- Joins the output of a robot arm's base gear to the shoulder casting above it.
- Datum: the gear's output face, heights upward.
- Gear: output 96.96 mm across, 3 mm proud of its fixed housing; twelve M5 threads on a 72 mm circle, from 0°. Its 44 mm input shaft rises to +1 and spins at up to 3,300 rpm.
- Shoulder: flat face at +31 with a 90 mm bore 10 deep; eight M6 threads on a 162 mm circle, from 22.5°; a hole for a 6 mm locating pin at radius 81, 0°. These threads can be reached only from below.
- A ring of 175.9 mm bore hangs 2.5 mm below the shoulder's face.
- A cable sleeve, 34 mm across with a 60 mm flange, stands on this part, with three M3 screws on a 52 mm circle, from 15°.
- Load: 333 N·m turning, about 420 N·m tilting.
- Dry, inside the base. 300 a year.

The part is a short tube with a floor on the gear and a flange under the shoulder. All its fits are round, so it is turned from 6061-T6 and then drilled.

The floor is 10 mm thick. A lip 2 mm deep centres it on the gear, and a 46 mm recess keeps it 1 mm above the spinning shaft. At 420 N·m the worst M5 sees 4 × 420 / (12 × 0.072) = 1.9 kN.

The tube's 84 mm bore clears the M5 heads, which reach 80.5 mm. Its wall is 12 mm thick against tilting, and a cone leads it into the flange.

The flange is 174 mm across, inside the hanging ring, and 10 mm thick. Its holes are open from below for the M6 screws. A 4 mm high spigot centres the shoulder, and a reamed hole takes the pin that sets its angle. The floor itself is tapped for the cable sleeve.

CAD program (build123d, mm):

```python
"""Turntable hub."""

import math
from collections import namedtuple
from types import SimpleNamespace as Sizes
from build123d import *

UP = (0, 0, 1)
DOWN = (0, 0, -1)
FIT = 0.04  # play of a pilot in its bore
LEAD = 0.5  # lead-in on seats and spigots
Thread = namedtuple("Thread", "pitch clear head high key")
M = {3: Thread(0.5, 3.4, 5.5, 3, 2.5), 4: Thread(0.7, 4.5, 7, 4, 3), 5: Thread(0.8, 5.5, 8.5, 5, 4), 6: Thread(1, 6.6, 10, 6, 5), 8: Thread(1.25, 9, 13, 8, 6),
     16: Thread(1.5, 17, 24, 16, 14)}
Ring = namedtuple("Ring", "pcd count m length start", defaults=(0,))  # a circle of screws
Dowel = namedtuple("Dowel", "d long r angle")  # ISO 2338, pressed in by half its length
HOLLOW_32 = Sizes(size=32, ratio=100, efficiency=0.65, rated=137, peak=333, od=147, flange=11, body=115, deep=32.5, out_high=25, long=65.5, bore=36, shaft=44, out_d=97, in_d=54,
                  screws=Ring(132, 12, 5, 20, 15), out_screws=Ring(72, 12, 5, 16), in_screws=Ring(45, 6, 4, 55), out_thread=7.5, in_thread=4.5, grams=(3060, 900, 400))
DECK = 120
HUB_D, HUB_FLANGE, HUB_TOP, HUB_PILOT, HUB_SCREWS, HUB_DOWEL = 174, 10, 176, 90, Ring(162, 8, 6, 20, 22.5), Dowel(6, 16, 81, 0)


def turned(profile, at=(0, 0, 0), way=UP):
    """A solid of revolution from (diameter, height) corners."""
    face = Face(Wire.make_polygon([(d / 2, 0, z) for d, z in profile]))
    return Solid.revolve(face, 360, Axis.Z).transform_shape(frame(at, way).reverse_transform)


def frame(at, way):
    """The plane at a point that looks along `way`."""
    return Plane(at, x_dir=(0, 0, 1) if way[0] and way[1] else (0, 1, 0) if way[0] else (1, 0, 0), z_dir=way)


def polar(r, angle):
    return r * math.cos(math.radians(angle)), r * math.sin(math.radians(angle))


def spots(ring):
    return [polar(ring.pcd / 2, ring.start + 360 * k / ring.count) for k in range(ring.count)]


Bore = namedtuple("Bore", "name at way d depth cored island over fit", defaults=(0, 0, 0, False))  # over: stock above the mouth
Holes = namedtuple("Holes", "name points way d depth m thread over flat", defaults=(0, 0, 0, False))


def tapped(name, points, way, m, engaged, through=False):
    """Blind threads run 1.6 pitches past the screw's tip, and the drill 1.6 more. Through ones go through `engaged`."""
    pitch = M[m].pitch
    thread = math.ceil((engaged + (2 if through else 1.6) * pitch) * 10) / 10
    return Holes(name, points, way, round(m - pitch, 1), math.ceil((thread + 1.6 * pitch) * 10) / 10, m, thread)


def cleared(name, points, way, m, depth):
    return Holes(name, points, way, M[m].clear, depth + 0.5)


def dowel_spot(dowel):
    return polar(dowel.r, dowel.angle)


def cutters(feature):
    """What a feature takes away."""
    f = feature
    if isinstance(f, Bore):
        mouth = [(f.d, -LEAD), (f.d + 2 * LEAD, 0)] if f.fit else [(f.d, 0)]
        above = [(mouth[-1][0], f.over)] if f.over else []
        return [turned([(f.island, -f.depth), (f.d, -f.depth), *mouth, *above, (f.island, f.over)], f.at, f.way)]
    thread = [(f.d, -f.thread), (f.m, -f.thread)] if f.m else []
    return [turned([(0, -f.depth - (0 if f.flat else 0.3 * f.d)), (f.d, -f.depth), *thread, (f.m or f.d, f.over + 0.2), (0, f.over + 0.2)], p, f.way) for p in f.points]


def machine(features):
    """Cuts the features from the part that is being built."""
    for feature in features:
        add(cutters(feature), mode=Mode.SUBTRACT, clean=False)


Turning = namedtuple("Turning", "profile cuts slots", defaults=((), ()))  # profile: (diameter, height) corners, anticlockwise


def broken(profile, size=0.4):
    """The profile with a chamfer on each outside corner."""
    out = []
    for a, b, c in zip(profile[-1:] + profile, profile, profile[1:] + profile[:1]):
        p, q, r = (Vector(d / 2, z) for d, z in (a, b, c))
        square = abs((q - p).normalized().dot((r - q).normalized())) < 0.01
        if b[0] and square and (q - p).cross(r - q).Z > 0 and min((q - p).length, (r - q).length) > 1.5 * size:
            out += [(round(2 * v.X, 3), round(v.Y, 3)) for v in (q + (p - q).normalized() * size, q + (r - q).normalized() * size)]
        else:
            out.append(b)
    return out


def on(z, ring):
    return [(x, y, z) for x, y in spots(ring)]


J1_OUTPUT = DECK + HOLLOW_32.out_high
HUB_FLOOR = J1_OUTPUT + 10
J1_SLEEVE_SCREWS = Ring(52, 3, 3, 10, 15)


def turntable_hub():
    """z = 0 is the floor under the base."""
    h, under = HOLLOW_32, HUB_TOP - HUB_FLANGE
    profile = [(34.2, J1_OUTPUT + 2), (h.shaft + 2, J1_OUTPUT + 2), (h.shaft + 2, J1_OUTPUT), (h.out_d, J1_OUTPUT), (h.out_d, J1_OUTPUT - 2), (108, J1_OUTPUT - 2), (108, under - 5), (118, under), (HUB_D, under),
               (HUB_D, HUB_TOP), (HUB_PILOT - FIT, HUB_TOP), (HUB_PILOT - FIT, HUB_TOP + 4), (84, HUB_TOP + 4), (84, HUB_FLOOR), (34.2, HUB_FLOOR)]
    return Turning(profile, [cleared("output screws", on(J1_OUTPUT, h.out_screws), DOWN, 5, HUB_FLOOR - J1_OUTPUT), tapped("sleeve screws", on(J1_OUTPUT, J1_SLEEVE_SCREWS), DOWN, 3, HUB_FLOOR - J1_OUTPUT, True),
                             cleared("shoulder screws", on(under, HUB_SCREWS), DOWN, HUB_SCREWS.m, HUB_FLANGE),
                             Holes("shoulder's dowel hole, reamed", [(*dowel_spot(HUB_DOWEL), under)], DOWN, HUB_DOWEL.d, HUB_FLANGE + 1)])


turning = turntable_hub()
edge = 0.4

with BuildPart() as part:
    with BuildSketch(Plane.XZ):
        Polygon(*[(d / 2, z) for d, z in broken(turning.profile, edge)], align=None)
    revolve(axis=Axis.Z)
    machine(turning.cuts)
    for slot in turning.slots:
        with BuildSketch(Plane.YZ.offset(slot.floor)):
            with Locations((0, (slot.low + slot.high) / 2)):
                if slot.wide:
                    SlotOverall(slot.high - slot.low, slot.wide, rotation=90)
                else:
                    Rectangle(20, slot.high - slot.low)
        extrude(amount=10, mode=Mode.SUBTRACT)

result = part.part
```
